Two housings at a robot's wrist face each other 70 mm apart and must be joined stiffly and in line. Each has a recess, 190 mm across and 6 deep, on the common axis. One has eight M12 threads on a 244 mm circle in a 268 mm flange; the other, of 6061, has an 18 mm floor, through which the screws come. The joint takes 10 kNm of bending and 1.2 kNm of twist, and its weight counts against the payload. Five cables and hoses of 8 to 14 mm enter from one side, halfway along and midway between two of the threads. Most turn up the axis, where a 12 mm hose needs a bend of about 50 mm, and one goes on out of the opposite side. Ten are built a year.

The shape is a short thick tube, so I turn it from hollow 6061 bar, which saves weight at the end of the arm. It is 268 mm outside, like the flange it meets, and 70 mm between faces. A 189.8 mm spigot at each end, 5 mm long, centres both housings without reaching the bottom of their recesses.

The 170 mm bore gives the hose room to turn upward. Two 44 mm holes, opposite each other at half height, let the bundle in and the single cable out. They lie between screw holes, with 18 mm of metal to the nearest. The moving wrist would chafe the cables on sharp rims, so these are rounded to 2 mm, inside and out.

Through the holes, 10 kNm gives about 9 MPa. The long screws pass through 13.5 mm holes and clamp all three pieces at once. Bending pulls each by about 20 kN, well under the 70 kN preload of an M12 of class 12.9, so the faces stay shut and carry the twist by friction. The aluminium floor can't bear that preload from a bare head: at 18 mm across it presses with about 630 MPa, and sinks in. So I put a hardened washer under each, 24 mm across and 2.5 thick, which brings this down to 230 MPa, under the 275 at which 6061-T6 yields. The 110 mm screws still reach 19.5 mm into their threads.

The model, in build123d:

```python
"""Steering neck."""

import math
from typing import NamedTuple
from build123d import *

CLEARANCE = {3: 3.4, 4: 4.5, 5: 5.5, 6: 6.6, 8: 9, 10: 11, 12: 13.5, 14: 15.5, 16: 17.5, 20: 22, 24: 26}  # ISO 273
PITCH = {3: 0.5, 4: 0.7, 5: 0.8, 6: 1, 8: 1.25, 10: 1.5, 12: 1.75, 14: 2, 16: 2, 20: 2.5, 24: 3, 36: 3, 45: 1.5}
LEAD_IN = 0.5


def spigot(d):
    """A pilot that slides into a milled seat of d."""
    return d - (0.15 if d <= 150 else 0.2 if d <= 250 else 0.3)


def polar(radius, angle):
    return radius * math.cos(math.radians(angle)), radius * math.sin(math.radians(angle))


def ring(radius, count):
    """A bolt circle that straddles both axes."""
    return tuple(polar(radius, (k + 0.5) * 360 / count) for k in range(count))


def both(size):
    return -size, size


def facing(way, level, u=0, v=0):
    """The plane that looks along way at that level; u and v are its origin's other two coordinates, in the order x, y, z."""
    sign = 1 if way[0] == "+" else -1
    origin, x_dir, z_dir = {"X": ((level, u, v), (0, 1, 0), (sign, 0, 0)), "Y": ((u, level, v), (1, 0, 0), (0, sign, 0)), "Z": ((u, v, level), (1, 0, 0), (0, 0, sign))}[way[1]]
    return Plane(origin, x_dir, z_dir)


class Bolts(NamedTuple):
    """A set of screws: thread, length, the thickness that they clamp, and their pattern. Cap screws are class 12.9; all screws and studs go in with thread locker."""
    d: int
    length: int
    grip: float
    points: tuple = ((0, 0),)
    kind: str = "Screw"

    @property
    def depth(self):
        return math.ceil(self.length - self.grip + 2 * PITCH[self.d])


class Turned(NamedTuple):
    """A turned shape along z, from start: steps (diameter, up to z) outside and inside, grooves (root diameter, z, width),
    and cones (bore, mouth diameter, length) that lead a seal into a bore from its far end."""
    start: float
    outside: tuple
    inside: tuple = ()
    chamfer: float = LEAD_IN
    grooves: tuple = ()
    cones: tuple = ()


SWING_FACE_X = 230
SWING_FLANGE_D = 268
NECK_PILOT = 190
STEER_X = 300
STEER_FLOOR = 18
NECK = Turned(SWING_FACE_X - STEER_X - 5, ((spigot(NECK_PILOT), SWING_FACE_X - STEER_X), (SWING_FLANGE_D, 0), (spigot(NECK_PILOT), 5)), ((170, 5),))
# Hardened washers, 24 x 2.5, keep the screws' heads from sinking into the aluminium floor
NECK_BOLTS, NECK_PORT_D = Bolts(12, 110, STEER_X - SWING_FACE_X + STEER_FLOOR, ring(122, 8)), 44
NECK_PORT_ROUND = 2  # radius of the cable holes' rims, inside and out


def outline(points, plane=Plane.XY):
    """A face through corners (x, y) or (x, y, radius)."""
    with BuildSketch(mode=Mode.PRIVATE) as sketch:
        area = sum(a[0] * b[1] - b[0] * a[1] for a, b in zip(points, [*points[1:], points[0]]))
        Polygon(*(p[:2] for p in (points if area > 0 else points[::-1])), align=None)
        for x, y, radius in (p for p in points if len(p) > 2):
            fillet(sketch.vertices().sort_by_distance((x, y, 0))[0], radius)
    return plane * sketch.sketch.face()


def boss(d, z0, z1, plane=Plane.XY, points=((0, 0),), mode=Mode.ADD):
    add([plane * Solid.make_cylinder(d / 2, abs(z1 - z0), Plane((x, y, min(z0, z1)))) for x, y in points], mode=mode)


def bore(d, z0, z1, plane=Plane.XY, points=((0, 0),)):
    boss(d, z0, z1, plane, points, Mode.SUBTRACT)


def spin(profile, plane=Plane.XY, mode=Mode.ADD):
    """Revolves corners (radius, z[, fillet]) about the z of plane."""
    revolve(outline(profile, Plane(plane.origin, plane.x_dir, -plane.y_dir)), Axis(plane.origin, plane.z_dir), mode=mode)


def clear(bolts, plane, above=0, sink=0):
    """Clearance holes under the plane that the heads bear on, and counterbores sink deep over it."""
    bore(CLEARANCE[bolts.d], -bolts.grip, above, plane, bolts.points)
    if sink:
        bore(1.5 * bolts.d + 3, 0, sink, plane, bolts.points)


def chain_of(start, steps, chamfer, way=1, cones=()):
    """Corners (radius, z) along stepped diameters, with a chamfer or a cone on each outer edge; way is -1 in a bore."""
    corners, radii = [], [-way * math.inf, *(d / 2 for d, _ in steps), -way * math.inf]
    for k, (z0, z1) in enumerate(zip([start, *(z for _, z in steps)], (z for _, z in steps))):
        before, r, after = radii[k:k + 3]
        corners += [(r - way * chamfer, z0), (r, z0 + chamfer)] if way * (r - before) > chamfer else [(r, z0)]
        mouth, length = next(((mouth_d / 2, length) for d, mouth_d, length in cones if d == 2 * r), (r - way * chamfer, chamfer))
        corners += [(r, z1 - length), (mouth, z1)] if way * (r - after) > chamfer else [(r, z1)]
    return list(dict.fromkeys(corners))


def turn(shape, plane=Plane.XY):
    inside = chain_of(shape.start, shape.inside, shape.chamfer, -1, shape.cones) or [(0, shape.start), (0, shape.outside[-1][1])]
    spin([*chain_of(shape.start, shape.outside, shape.chamfer), *inside[::-1]], plane)
    for root_d, z, width in shape.grooves:
        rim = max(root_d / 2 + 4, next(d for d, end in shape.outside if end > z) / 2 + 1)
        spin([(root_d / 2, z - width / 2), (rim, z - width / 2), (rim, z + width / 2), (root_d / 2, z + width / 2)], plane, Mode.SUBTRACT)


NECK_PORT_Z = (SWING_FACE_X - STEER_X) / 2

with BuildPart() as neck:
    turn(NECK, Plane((0, 0, 0), (0, 1, 0), (0, 0, 1)))  # starts at +y, so that the seam lies clear of the cable holes' rims
    bore(NECK_PORT_D, *both(SWING_FLANGE_D), facing("+X", 0, 0, NECK_PORT_Z))
    fillet(neck.edges().filter_by(GeomType.BSPLINE), NECK_PORT_ROUND)  # only the cable holes' rims are neither lines nor circles
    clear(NECK_BOLTS, facing("+Z", STEER_FLOOR))

result = neck.part
```
